A thumb feels this wheel directly: it passes a small motor's force to the guide of a force feedback stick, and the thumb drives it backwards.
- Pinion: 11 teeth, module 0.3, 20°, standard profile; centres fixed at 12.15 mm. Backlash about 0.05 mm, which must not close up in damp air.
- Torque on the wheel: 33 N·mm rated, 81 N·mm for a few seconds. Swing ±18°.
- Guide: flat end, Ø7.5, with two pegs Ø1.86 × 1.2 mm, each 2.5 mm from the axis. These drive the wheel and hold it without glue.
- A Ø1.47 shaft runs through the middle.
- Measured from the guide's end, the pinion covers -1.2 to 2.8 mm, and a fixed bush begins at 2.8 mm.
- Outside diameter under 24 mm; as little moving mass as is sensible.
- 20 a year, run dry.

The centre distance settles the teeth: 2 × 12.15 / 0.3 - 11 = 70. Acetal runs dry on metal and hardly takes up water, so the backlash stays. The blank is milled in one set-up, so that bore and tip circle run true, and is then hobbed.

A profile shift of -0.25 thins the teeth and gives the 0.05 mm of backlash at standard centres; the tip diameter becomes 21.45 mm. The face is 1.2 mm wide. The tooth force is 81 / 10.5 = 7.7 N at the peak, which bends the root at about 53 MPa against a yield near 65. Rated torque gives 22 MPa, under the fatigue limit of about 30.

Between rim and hub the web is 0.8 mm thick, with eight Ø3.2 holes, to save moving mass. The hub keeps the full 1.2 mm for the two Ø1.8 holes, which press on the pegs. A Ø3 boss runs on to 2.5 mm and stays 0.3 mm clear of the bush.

The model, in build123d:

```python
"""Gear."""

from math import acos, cos, degrees, pi, radians, sin, tan
from build123d import *

MODULE, PRESSURE_ANGLE = 0.3, 20
GEAR_TEETH = 70
GEAR_SHIFT = -0.25  # gives 0.05 of backlash at the standard centres
GEAR_WIDTH = 1.2
GEAR_WEB = 0.8
GEAR_RIM_D, GEAR_HUB_D = 18.4, 7.5
GEAR_BOSS_D, GEAR_LENGTH = 3, 2.5
GEAR_HOLES, GEAR_HOLE_D, GEAR_HOLE_R = 8, 3.2, 6.6
PEG_HOLE = 1.8
PEG_R = 2.5
SHAFT_HOLE = 1.5
LEAD_IN = 0.3
UP = (Align.CENTER, Align.CENTER, Align.MIN)


def polar(radius, angle):
    return radius * cos(radians(angle)), radius * sin(radians(angle))


def involute_outline(teeth, shift=0.0):
    """Section of a spur gear, with a tooth on +X."""
    pitch_r, alpha = MODULE * teeth / 2, radians(PRESSURE_ANGLE)
    base_r, root_r, tip_r = pitch_r * cos(alpha), pitch_r - MODULE * (1.25 - shift), pitch_r + MODULE * (1 + shift)

    def half_tooth(r):
        roll = acos(min(base_r / r, 1))
        return degrees((pi / 2 + 2 * shift * tan(alpha)) / teeth + tan(alpha) - alpha - tan(roll) + roll)

    foot_r = max(base_r, root_r)
    flank = (foot_r, (foot_r + tip_r) / 2, tip_r)
    with BuildSketch() as outline:
        with BuildLine():
            for k in range(teeth):
                middle, step = 360 * k / teeth, 360 / teeth
                for side in (-1, 1):
                    ThreePointArc(*(polar(r, middle + side * half_tooth(r)) for r in flank))
                    if root_r < foot_r:
                        Line(*(polar(r, middle + side * half_tooth(r)) for r in (root_r, foot_r)))
                ThreePointArc(*(polar(tip_r, middle + side * half_tooth(tip_r)) for side in (-1, 0, 1)))
                ThreePointArc(*(polar(root_r, middle + a) for a in (half_tooth(root_r), step / 2, step - half_tooth(root_r))))
        make_face()
    return outline.sketch


with BuildPart() as gear:
    extrude(involute_outline(GEAR_TEETH, GEAR_SHIFT), amount=GEAR_WIDTH, dir=(0, 0, 1))
    with BuildSketch(Plane.XY.offset(GEAR_WEB)):
        Circle(GEAR_RIM_D / 2)
        Circle(GEAR_HUB_D / 2, mode=Mode.SUBTRACT)
    extrude(amount=GEAR_WIDTH - GEAR_WEB, mode=Mode.SUBTRACT)
    Cylinder(GEAR_BOSS_D / 2, GEAR_LENGTH, align=UP)
    with Locations((0, 0, GEAR_LENGTH)):
        CounterSinkHole(SHAFT_HOLE / 2, SHAFT_HOLE / 2 + LEAD_IN / 2, GEAR_LENGTH, 90)
    with PolarLocations(GEAR_HOLE_R, GEAR_HOLES, 180 / GEAR_HOLES):
        Hole(GEAR_HOLE_D / 2)
    with PolarLocations(PEG_R, 2):
        Hole(PEG_HOLE / 2)

result = gear.part
```
